- Leads the magnetic flux of a 630 VA transformer through its coil and back, at 1 V per turn and 50 Hz.
- Datum: middle of the underside; x across, z up. Sizes in mm.
- Coil former: lowered on from above to stand at z 25. Its bore is 50.35 × 75.35 at the narrowest, its winding part is 74.5 high, and its flanks lie at x ±49.6.
- Closing yoke: a laminated bar, 150 wide, 75 deep and 25 high. It lies on the part at z 100 and must touch without a gap.
- Foot: a steel deck, 138 wide, under the part. Jolts of 3 g put up to 341 N on this joint.
- Heat: at most 25 W from this part, in still air at 40 °C.
- 20,000 a year. Metal is the largest cost of the product, so scrap counts.

Flux and scrap decide this shape. The former's bore takes a centre limb of 50 × 75 mm, which holds 50 × 75 × 0.96 = 3,600 mm² of iron. At 1 V a turn that gives 1 / (4.44 × 50 × 0.0036) = 1.25 T. The flux then divides, so the outer limbs and the base need half the width, 25 mm, for the same density.

The windows are 25 × 75 mm. They leave 0.4 mm beside the former's flanks and 0.5 mm above it. When two E sheets are cut face to face, their windows leave two strips of 25 × 150 mm, which are the sheets of the closing yoke.

The sheets are 0.5 mm M400-50A, stamped and interlocked in the die. Thin sheets keep eddy currents small: 6.2 kg × 4 W/kg × (1.25 / 1.5)² = 17 W, within the 25 W allowed.

Two 8 mm holes in the lower corners and a shallow groove in each flank complete the outline.

CAD program (OpenSCAD, mm):

```openscad
// E core.

$fn = 96;

CORE_W = 150;
STACK = 75;
LIMB = 25;
WINDOW_H = 75;
E_H = LIMB + WINDOW_H;
CORE_HOLE = 8;
GROOVE_W = 8.5;
GROOVE_DEPTH = 1.2;
E_GROOVE_Z = 89;
eps = 0.01;

module band(width, y0, y1) {
    translate([-width / 2, y0])
        square([width, y1 - y0]);
}

// A shallow groove across each flank of the core.
module groove(z) {
    x = CORE_W / 2;
    for (side = [0, 1])
        mirror([side, 0])
            polygon([
                [x, z - GROOVE_W / 2],
                [x + eps, z - GROOVE_W / 2],
                [x + eps, z + GROOVE_W / 2],
                [x, z + GROOVE_W / 2],
                [x - GROOVE_DEPTH, z + GROOVE_W / 4],
                [x - GROOVE_DEPTH, z - GROOVE_W / 4]
            ]);
}

module core() {
    rotate([90, 0, 0])
        linear_extrude(height = STACK, center = true)
            difference() {
                band(CORE_W, 0, E_H);
                for (x = [-1.5 * LIMB, 1.5 * LIMB])
                    translate([x, 0])
                        band(LIMB, LIMB, E_H + eps);
                for (x = [-2.5 * LIMB, 2.5 * LIMB])
                    translate([x, LIMB / 2])
                        circle(CORE_HOLE / 2);
                groove(E_GROOVE_Z);
            }
}

core();
```
